An air clamp's aluminium body is open underneath, where its crank was fitted. This cover keeps weld spatter out of the greased mechanism.

Positions in mm from the nose face (y) and the midplane (x):
- The underside is flat, 32 wide, and ends at y 72
- Opening: 13.2 wide from y 24, ending in a 20.5 circle centred at y 59.5
- A stop plate lies flush in front, with its joint at y 24; its screw recesses reach back to y 21.75 and must stay free
- Four M2 threads in the body at x ±11.5, y 27 and 68
- The crank's hub turns 1.5 above the underside, so nothing may project inward
- Screw heads may not stand proud
- No working load; removable for service
- 1,200 a year

With no load to carry, the cover only has to resist spatter and stay flat. Stainless 304 sheet needs no coating, and a laser cuts the outline without tooling.

It is 31 mm wide, 0.5 mm inside each edge of the body, and runs from y 22.5 to 72. The front edge covers the joint at y 24 by 1.5 mm, yet stays 0.75 mm clear of the stop plate's screw recesses. The corners have 2 mm radii.

The thickness follows from the flush screws. An M2 countersink opening from 2.4 to 4.5 mm at 90° is 1.05 mm deep. In 1.5 mm sheet that leaves 0.45 mm of straight hole beneath it; 1 mm sheet would be cut right through. The inner face is plain, so the crank's hub keeps its 1.5 mm.

CAD program (FreeCAD, mm):

```python
"""Bottom sheet, drawn upside down: z = 0 is the inner face, against the body, and z points down, out of the clamp.

y counts from the nose face, x from the midplane.
"""

import FreeCAD as App
import Part
from FreeCAD import Vector

CLEARANCE = {2: 2.4, 2.5: 2.9, 3: 3.4, 4: 4.5, 6: 6.6}                  # ISO 273, medium
SUNK_HEAD_D = 4.5                                                       # ISO 10642 M2
CHIN_END = 72
SHEET_T = 1.5
FLOOR_X, FLOOR_Y, FLOOR_R = 15.5, 22.5, 2                                   # the bottom sheet shuts the well
FLOOR_SCREWS = [(x, y) for x in (-11.5, 11.5) for y in (27, 68)]            # M2

sheet = Part.makeBox(2 * FLOOR_X, CHIN_END - FLOOR_Y, SHEET_T, Vector(-FLOOR_X, FLOOR_Y, 0))
corners = [e for e in sheet.Edges if e.BoundBox.ZLength > SHEET_T / 2]
sheet = sheet.makeFillet(FLOOR_R, corners)

sink_depth = (SUNK_HEAD_D - CLEARANCE[2]) / 2                               # 90 degree countersink
for x, y in FLOOR_SCREWS:
    hole = Part.makeCylinder(CLEARANCE[2] / 2, SHEET_T, Vector(x, y, 0))
    sink = Part.makeCone(CLEARANCE[2] / 2, SUNK_HEAD_D / 2, sink_depth, Vector(x, y, SHEET_T - sink_depth))
    sheet = sheet.cut(hole).cut(sink)

result = sheet
Part.show(result)
```
